Two hinges carry the 10 kg door of a vacuum chamber. Design the half that is fixed to the door.

Datum: the upright pin's axis at the hinge's mid-height. The plane of the door's seal passes through this axis.

- Pin: 8.03 mm diameter, held in two lugs 32.1 mm apart.
- Door: 15 mm thick, in front of the seal plane. Its edge is 19 mm from the axis and has M5 holes 7.5 mm in front of the plane, 26 mm above and below the datum.
- The door's rubber ring stands 1.4 mm proud. The door must be free to rest almost flat on it, at least 1 mm out, before it is drawn home.
- The chamber's half has a flat face 11 mm from the axis, reaching 15 mm behind the seal plane. The door must open 140° and stop there, against up to 10 N·m per hinge.
- 80 a year.

The door has to turn on the pin and also move straight in as its ring is squeezed. A round eye would force the ring down on the hinge side first and leave the other side standing off. So the eye is a slot, 8.1 mm wide with 1.2 mm of float square to the seal plane.

The knuckle is 32 mm high, which leaves 0.1 mm between the lugs. It carries a flat land to meet the other half's face at 140°. The land is 8 mm wide and centred 5 mm from the pin's axis, so 10 N·m gives 10 / 0.005 = 2,000 N, a light load for a steel face of that size.

The load at the stop slides the pin 1.2 mm, from the slot's front end to its rear end. A land set out from the front end would then stand 1.2 × sin 40° = 0.77 mm off the face, so the door would run on to about 145° and stop on the land's edge. The land therefore sits 1.2 mm further to the rear, square to the seal plane of the shut door. It lies flat at 140° under load, centred 5 mm from the pin's axis. If the pin is still at the front end as the door opens, the land's edge meets the face at about 120°, and the face pushes the leaf along its slot over the rest of the swing.

The leaf itself is 8 mm thick and 72 mm high, with two counterbored M5 holes whose screw heads lie flush. It stops 0.5 mm short of the seal plane, so the door closes on its frame and not on its hinges.

It is milled from 304 bar in one piece; at 80 a year a casting pattern wouldn't pay. The eye is drilled, then broached to a slot.

The model, in CadQuery:

```python
"""Door leaf."""

from math import cos, radians, sin
import cadquery as cq

DOOR_T = 15
HINGE_OUT = 19
HINGE_HIGH = 72
KNUCKLE = 32
LEAF_T = 8
PIN_D = 8
DOOR_SWING = 140
HINGE_FLOAT = 1.2
CLEAR = {2: 2.4, 3: 3.4, 4: 4.5, 5: 5.5, 6: 6.6, 8: 9}
BOTH = (-1, 1)


def polar(r, angle):
    return r * cos(radians(angle)), r * sin(radians(angle))


DOOR_LEAF_SCREW = 26


def leaf_screws(body, x, points):
    """Counterbored M5 holes through a leaf that lies from x to x + LEAF_T."""
    return (
        body.copyWorkplane(cq.Workplane("ZY", origin=(x, 0, 0)))
        .pushPoints(points)
        .cboreHole(CLEAR[5], 9.5, 5, depth=LEAF_T)
    )


back = HINGE_OUT - LEAF_T
c, s = polar(1, DOOR_SWING)
land = [(back * c - y * s, back * s + y * c + HINGE_FLOAT) for y in (1, 9)]

leaf = (
    cq.Workplane("XY")
    .box(LEAF_T, DOOR_T - 0.5, HINGE_HIGH, centered=(False, False, True))
    .translate((back, -DOOR_T, 0))
)
knuckle = cq.Workplane("XY").circle(8).extrude(KNUCKLE / 2, both=True)
# The stop load slides the pin to the slot's rear end, y = HINGE_FLOAT; from there the land lies flat on the chamber's half at 140 degrees
web = (
    cq.Workplane("XY")
    .polyline([(back, -0.5), (0, -0.5), polar(8, DOOR_SWING - 35), *land, (-4, -DOOR_T), (back, -DOOR_T)])
    .close()
    .extrude(KNUCKLE / 2, both=True)
)
# The eye is a slot, so the door lies flat on its seal before latch and vacuum draw it home
eye = (
    cq.Workplane("XY")
    .center(0, HINGE_FLOAT / 2)
    .slot2D(HINGE_FLOAT + PIN_D + 0.1, PIN_D + 0.1, 90)
    .extrude(KNUCKLE / 2, both=True)
)
part = leaf.union(knuckle).union(web).cut(eye)

result = leaf_screws(part, back, [(side * DOOR_LEAF_SCREW, -DOOR_T / 2) for side in BOTH])
```
